Design the tyre for the driven wheel of an indoor load carrier. The wheel's drum is aluminium, 146 mm in diameter and 45 mm wide. Its rim has two grooves, 5 mm wide and 1.5 mm deep, centred 8 mm to either side of the middle. The axle runs 85 mm above the floor.

The tyre carries up to 280 N standing and rolls at 1.5 m/s on concrete. The motor can put 18 N m through it. Grip matters most: full pull and braking need a friction of about 0.76 under that load, and more under a lighter one. The machine often turns on the spot. It must never go flat or creep round the drum. 600 a year.

The axle's height sets the outside diameter at 170 mm, which leaves 12 mm of solid rubber on the drum and nothing to puncture. I choose natural rubber for its grip on dry concrete. Full pull is 18 / 0.085 = 212 N at the tread, or 0.76 of 280 N. Rubber on clean, dry concrete gives some 0.6 to 0.85, so the tyre doesn't surely hold full pull: at 0.6 even a wheel under 280 N slips at 0.6 x 280 x 0.085 = 14.3 N m, and a lightly loaded one sooner. The drive's torque limit has to be set below that slip.

The tyre is moulded and cured directly onto the primed drum, so it needs no rim parts or fitting. 600 a year pays for one simple mould. Peak torque pulls with 18 / 0.073 = 247 N on some 20,600 mm² of bond, or 0.012 N/mm², so creep is no danger while the bond is sound. Rubber also fills the drum's two grooves as ribs, which hold the tyre sideways if an edge starts to lift.

The tread is crowned by 1 mm, so that it bears first near its middle and scrubs less when turning on the spot. The edges are rounded by 3 mm. A worn tyre has to be replaced together with its drum, or the drum re-covered.

CAD program (CadQuery, mm):

```python
"""Tyre."""

import cadquery as cq

WHEEL_D = 170
WHEEL_W = 45
DRUM_D = 146
TYRE_CROWN, TYRE_EDGE = 1, 3
RIB_ZS, RIB_W, RIB_H = (-8, 8), 5, 1.5  # the tyre is cured into two grooves in the drum

half, shoulder = WHEEL_W / 2, WHEEL_D / 2 - TYRE_CROWN
section = (
    cq.Sketch()
    .segment((shoulder, half), (DRUM_D / 2, half))
    .segment((DRUM_D / 2, -half))
    .segment((shoulder, -half))
    .arc((shoulder, -half), (WHEEL_D / 2, 0), (shoulder, half))
    .assemble()
    .vertices(">X")
    .fillet(TYRE_EDGE)
    .reset()
    .push([(DRUM_D / 2, z) for z in RIB_ZS])
    .rect(2 * RIB_H, RIB_W)
    .reset()
    .clean()
)
tyre = cq.Workplane("XZ").placeSketch(section).revolve(360, (0, 0, 0), (0, 1, 0))

result = tyre
```
